Sizes from the cover's joint plane, rearwards positive, and from the shaft axis.
- What it does: closes the back of a servo motor over the encoder and carries the cable connector.
- End shield: 97.6 mm square, not to be overhung at its sides; 86 mm pilot standing 2.4 mm into the cover; a 1 mm gasket to be squeezed to 0.8 mm. M4 × 16 screws at (±45, ±26) run through the shield into threads that start 4.8 mm ahead of the joint.
- Encoder: ends at 30.2 mm. Leads run round it out to 36 mm radius.
- Connector: 28 mm square foot, 50 mm above the axis, centred at 20 mm; four M3 screws on a 22.6 mm square reaching in 5.5 mm; 20 mm O-ring; leads through a 16 mm bore. It is swivelled by hand, about 2 N m.
- The corners must leave a way to mounting bolts on a 115 mm circle, on the diagonals.
- Water jets on a later version. 10,000 a year.

I die-cast it in A380 as a closed cup, 40 mm long with a 3.2 mm end wall. It tapers towards the rear, which gives draft, and its scalloped corners keep the bolts reachable. A slide in the die forms the connector's pad.

Four ears, 4 mm thick, take the screws. Under each is a 0.8 mm stop, so the gasket's squeeze doesn't depend on tightening. To stay within the body's width the ears have only 1.0 to 1.35 mm of metal outside the holes. A machined recess, 2.7 mm deep, fits the shield's pilot and takes side loads off them.

The pad is 28.6 mm square with a 17 mm hole for the leads. Inside, two ribs thicken the wall behind the M3 threads, so those holes end blind with at least 1.5 mm left and can't leak.

The model, in build123d:

```python
"""Rear cover, drawn with z = 0 at its joint plane, z rearwards and +y toward the connector.

SHIELD_Z, COVER_Z and SWIVEL_Z count from the motor's mounting face, 135 mm ahead of the joint.
"""

from functools import cache
from math import pi, radians, tan
from build123d import *

FLANGE_T = 10.2
SCREW_OUT, SCREW_ALONG = 45, 26  # the body screws, from the axis and along a side
LEAD_IN = 0.5
M4_CLEAR = 4.5
TAP_DRILL, RUN_OUT = {3: 2.5, 4: 3.3, 6: 5}, {3: 1.5, 4: 2.1, 6: 3}  # a blind hole is drilled three pitches past its thread
BODY_SQ, HOUSING_L = 97.6, 120
HALF = BODY_SQ / 2
SHIELD_Z = FLANGE_T + HOUSING_L
SHIELD_T = 4
COVER_PILOT_D = 86
COVER_PILOT_H = 3.2
GASKET_GAP = 0.8
COVER_SEAT_H = COVER_PILOT_H - GASKET_GAP + 0.3
STOP_X, STOP_Y = 41.3, 22.3  # the inner corner of the stop under each ear, which sets the gasket's squeeze
COVER_Z = SHIELD_Z + SHIELD_T + GASKET_GAP
COVER_L, COVER_END_T, COVER_EDGE_R, EAR_T = 40, 3.2, 2, 4
COVER_FRONT = [(31, HALF, 4.5), (31, 31.4, 6.5), (38.3, 30, 1.5), (38.3, 19.3, 6.5), (HALF, 19.3, 2.5)]
COVER_REAR = [(27.3, 46.6, 6.5), (27.7, 31.2, 9), (35, 25.7, 2.5), (35.6, 17.2, 8), (44.5, 13.7, 3.5)]
PANEL_FRONT, PANEL_REAR, PANEL_L, PANEL_H = 26.2, 20.6, 37, 0.25
ROOM_FRONT = [(27.5, 45, 2), (27.5, 28.5, 6), (34.8, 27, 2), (34.8, 15.8, 7), (45.3, 15.8, 2)]
ROOM_REAR = [(24.3, 43.2, 3), (24.3, 28.5, 8), (32, 24.5, 2), (32.3, 13.5, 8), (41.4, 12, 1.5)]
EAR_FRONT = [(36.8, 16.5, 0.5), (48.6, 16.5, 0.5), (48.6, 30.8, 1.5), (38.5, 30.8, 1), (36.8, 30, 0.5)]
EAR_DRAFT, PAD_BLEND_R = 5, 1.2
SWIVEL_Z, PAD_Y, PAD_SQ, PAD_R, PAD_H, PAD_DRAFT, PAD_HOLE_D = 155, 50, 28.6, 3, 3.6, 8, 17
PAD_HOLE_L, PAD_THREAD_L, PAD_RIB_W, PAD_RIB_Y, PAD_RIB_Z = 11, 6.3, 6.4, 40.2, 5  # ribs keep the screws' holes blind
FOOT_PITCH = 22.6
CORNER_SCREWS = [(i * SCREW_OUT, j * SCREW_ALONG) for i in (1, -1) for j in (1, -1)]
FOOT_SCREWS = [(i * FOOT_PITCH / 2, j * FOOT_PITCH / 2) for i in (1, -1) for j in (1, -1)]


def slope(angle, run):
    return run * tan(radians(angle))


def outline(corners, plane=Plane.XY):
    """A face through corners, each (u, v) or (u, v, radius)."""
    edges, spans = [], []
    for k, (u, v, *radius) in enumerate(corners):
        here = Vector(u, v)
        back, ahead = ((Vector(*c[:2]) - here).normalized() for c in (corners[k - 1], corners[(k + 1) % len(corners)]))
        half = radians(back.get_angle(ahead)) / 2
        cut = radius[0] / tan(half) if radius else 0
        spans.append((here + back * cut, here + (back + ahead).normalized() * cut * tan(pi / 4 - half / 2) if cut else None, here + ahead * cut))
    for (_, _, last), (start, middle, end) in zip(spans[-1:] + spans, spans):
        edges.append(Edge.make_line(last, start))
        if middle is not None:
            edges.append(Edge.make_three_point_arc(start, middle, end))
    face = Face(Wire(edges))
    return plane * (face if face.normal_at().Z > 0 else -face)


def half_section(corners):
    """A face to revolve about z, from (r, z) corners."""
    return outline(corners, Plane.XZ)


def all_round(quarter):
    """The whole outline from the corners of its first quarter, which run from +y to +x."""
    half = quarter + [(x, -y, r) for x, y, r in reversed(quarter)]
    return half + [(-x, y, r) for x, y, r in reversed(half)]


def tapped(d, length):
    """A blind tapped hole below z = 0, to be taken away."""
    core, depth = TAP_DRILL[d] / 2, length + RUN_OUT[d]
    with BuildPart() as hole:
        revolve(half_section([(0, 0), (d / 2, 0), (d / 2, -length), (core, -length), (core, -depth), (0, -depth - slope(20, core))]))
    return hole.part


@cache
def cover_skin():
    """The tapering, scalloped outside of the cover, with the four ears for its screws and the raised panel round the pad."""
    with BuildPart() as skin:
        loft([outline(all_round(COVER_FRONT)), outline(all_round(COVER_REAR), Plane.XY.offset(COVER_L))], ruled=True)
        fillet(skin.edges().group_by(Axis.Z)[-1], COVER_EDGE_R)
        ear = extrude(outline(EAR_FRONT), EAR_T, taper=EAR_DRAFT, mode=Mode.PRIVATE)
        with PolarLocations(0, 2):
            add([ear, ear.mirror(Plane.XZ)])
        side = Plane(origin=(0, HALF, 0), x_dir=(-1, 0, 0), z_dir=(0, COVER_L, HALF - COVER_REAR[0][1]))
        extrude(outline([(-PANEL_FRONT, -1), (PANEL_FRONT, -1), (PANEL_REAR, PANEL_L, 4), (-PANEL_REAR, PANEL_L, 4)], side), PANEL_H, both=True)
        split(bisect_by=Plane.XY)
    return skin.part


@cache
def cover_room():
    with BuildPart() as room:
        loft([outline(all_round(ROOM_FRONT)), outline(all_round(ROOM_REAR), Plane.XY.offset(COVER_L - COVER_END_T))], ruled=True)
        fillet(room.edges().group_by(Axis.Z)[-1], 1)
        for x in (FOOT_PITCH / 2, -FOOT_PITCH / 2):
            with BuildSketch(Plane.XY.offset(PAD_RIB_Z)), Locations((x, PAD_RIB_Y)):
                RectangleRounded(PAD_RIB_W, 12, 2, align=(Align.CENTER, Align.MIN))
            extrude(amount=COVER_L - PAD_RIB_Z, taper=-1, mode=Mode.SUBTRACT)
    return room.part


def pad_plane(y=PAD_Y):
    """The connector's frame, as it lies on the cover."""
    return Plane(origin=(0, y, SWIVEL_Z - COVER_Z), x_dir=(0, 0, -1), z_dir=(0, 1, 0))


def cover_outside(stock=0):
    """The skin with the connector's pad, which blends into the panel; stock lies on the pad."""
    skin, grow = cover_skin(), slope(PAD_DRAFT, PAD_H)
    with BuildPart() as outside:
        add(skin)
        with BuildSketch(pad_plane(PAD_Y - PAD_H)):
            RectangleRounded(PAD_SQ + 2 * grow, PAD_SQ + 2 * grow, PAD_R + grow)
        extrude(amount=PAD_H + stock, taper=PAD_DRAFT)
        panel = max((face for face in outside.faces() if face.inner_wires()), key=lambda face: face.center().Y)
        fillet(panel.inner_wires()[0].edges(), PAD_BLEND_R)
    return outside.part


seat, depth, screw_hole = COVER_PILOT_D / 2, COVER_SEAT_H, tapped(3, PAD_THREAD_L)
with BuildPart() as cover:
    add(cover_outside())
    add(cover_room(), mode=Mode.SUBTRACT)
    revolve(half_section([(0, 0), (seat + 0.3, 0), (seat, 0.3), (seat, depth), (0, depth)]), mode=Mode.SUBTRACT)
    with BuildSketch():
        add(outline(EAR_FRONT))
        with Locations((STOP_X, STOP_Y)):
            Rectangle(HALF, HALF, align=Align.MIN, mode=Mode.INTERSECT)
        mirror(about=Plane.XZ)
        mirror(about=Plane.YZ)
    extrude(amount=GASKET_GAP, dir=(0, 0, -1))
    with Locations((0, 0, EAR_T)), Locations(CORNER_SCREWS):
        Hole(M4_CLEAR / 2, EAR_T + GASKET_GAP)
    with Locations(pad_plane()):
        CounterSinkHole(PAD_HOLE_D / 2, PAD_HOLE_D / 2 + LEAD_IN, PAD_HOLE_L, 90)
        with Locations(FOOT_SCREWS):
            add(screw_hole, mode=Mode.SUBTRACT)

result = cover.part
```
